Inside a starter's solenoid, a plunger is pulled 15 mm toward this fixed part and stops on it. Stations run forward from the face of the terminal cap, which backs the part.

- Case: 56 mm bore, with a shoulder at 6 that narrows it to 52 mm.
- Plunger: 25.7 mm diameter, its flat end at 17 when home. In that end is a hollow, 20.8 mm wide at the mouth and 12 mm wide 7.5 mm deeper.
- Guide sleeve round the plunger: 26 mm inside, ending just ahead of the shoulder.
- Switch rod: 7.8 mm diameter, sliding through the middle.
- Return spring round the rod: 11.2 mm outside, 8.4 mm inside, seated at 22.5, up to 82 N.
- Two insulating tubes for the coil's wires: 5 mm diameter, on radius 21, at 14° and 215°.
- It must carry the plunger's flux and pull well at the start of the stroke.
- 50,000 a year.

The part is a plate with a boss, all features along one axis, which suits pressing from iron powder. Plain iron left soft carries the flux, and no machining follows.

The plate is 55.8 mm in diameter and 6 mm thick, so it fills the space between shoulder and cap. Where the boss meets it, flux crosses π × 25.8 × 6 = 486 mm², about the boss's own 470 mm².

The boss is 25.8 mm in diameter, 0.1 mm clear of the sleeve all round, and its flat face at 17 mm stops the plunger. From there a cone rises 5.5 mm into the plunger's hollow. It brings iron closer to the plunger at the start of the stroke, when the flat faces are still 15 mm apart, and stays clear of the hollow when home. Its flat top, 13 mm across, seats the return spring.

The middle bore is 8.2 mm for the sliding rod. Two 5.6 mm holes pass the wire tubes.

CAD program (CadQuery, mm):

```python
"""Solenoid core.

The face of the terminal cap, from which stations run, is at z = -130 here, and +z points forward.
"""

import math
import cadquery as cq

RIM_R = 28
GUIDE_D = 27
GUIDE_WALL = 0.5
CORE_Z, CORE_T, CORE_FACE_Z, CORE_CONE = -130, 6, -113, 5.5
WIRE_R = 21
WIRE_ANGLES = (14, 215)
TUBE_R = 2.5
ROD_D = 7.8


def polar(r, angle):
    return r * math.cos(math.radians(angle)), r * math.sin(math.radians(angle))


boss, plate = GUIDE_D / 2 - GUIDE_WALL - 0.1, CORE_Z + CORE_T
core = (
    cq.Workplane("XZ")
    .polyline([
        (ROD_D / 2 + 0.2, CORE_Z),
        (RIM_R - 0.1, CORE_Z),
        (RIM_R - 0.1, plate),
        (boss, plate),
        (boss, CORE_FACE_Z),
        (10, CORE_FACE_Z),
        (6.5, CORE_FACE_Z + CORE_CONE),
        (ROD_D / 2 + 0.2, CORE_FACE_Z + CORE_CONE),
    ])
    .close()
    .revolve(360, (0, 0, 0), (0, 1, 0))
)
wire_holes = (
    cq.Workplane("XY", origin=(0, 0, CORE_Z))
    .pushPoints([polar(WIRE_R, angle) for angle in WIRE_ANGLES])
    .circle(TUBE_R + 0.3)
    .extrude(CORE_T)
)

result = core.cut(wire_holes)
```
